An aiming camera rides on a rail beside a tool's barrel, and the barrel must be free to slide past under it. This part sets the camera's height. Datum: the middle of the rail's top face.
- Rail: 12 mm wide and 25 mm high, with two 5.5 mm upright holes, 40 mm apart.
- Camera: flat underside, 50 × 96 mm, with M5 threads 10 mm deep over those holes.
- A round cap, 18 mm across, lies parallel to the rail under the camera's rear end. Its centre is 18 mm to the left and 4 mm below the camera's underside. It runs 11 mm forward from the camera's back face, to 37 mm behind the middle between the holes.
- Barrel: 28 mm across, parallel to the rail, its axis 29 mm to the left and 8.5 mm below the datum.
- Outdoors; 25 a year.

The camera's cap and the barrel decide the height. With the camera 20 mm above the rail, their centres are 26.9 mm apart, which leaves 3.9 mm between them. At 15 mm they would touch.

So I saw 70 mm off a 25 × 20 aluminium bar and drill two 5.5 mm holes through it. Nothing else needs machining. The bar must not be longer: its rear end stops 2 mm short of the cap. The 25 mm width gives the camera a broader seat than the 12 mm rail, and its corner still passes the barrel by 4.6 mm.

There are no threads in the riser. Two M5 × 55 screws with washers come up through rail and riser, 46 mm in all, and find 9 mm of thread in the camera. They clamp all three together.

The part in CadQuery (millimetres):

```python
"""Camera riser. The origin is its own middle, 10 mm above the rail's top face; z runs forward along the rail, and y points down."""

import cadquery as cq

CLEAR = {3: 3.4, 4: 4.5, 5: 5.5, 6: 6.6, 8: 9, 10: 11}  # ISO 273 medium
AIM_SCREWS = (-20, 20)
RISER_W = 25
RISER_H = 20

riser = cq.Workplane("XY").rect(RISER_W, RISER_H).extrude(35, both=True)
screws = (
    cq.Workplane("XZ")
    .pushPoints([(0, z) for z in AIM_SCREWS])
    .circle(CLEAR[5] / 2)
    .extrude(RISER_H, both=True)
)

result = riser.cut(screws)
```
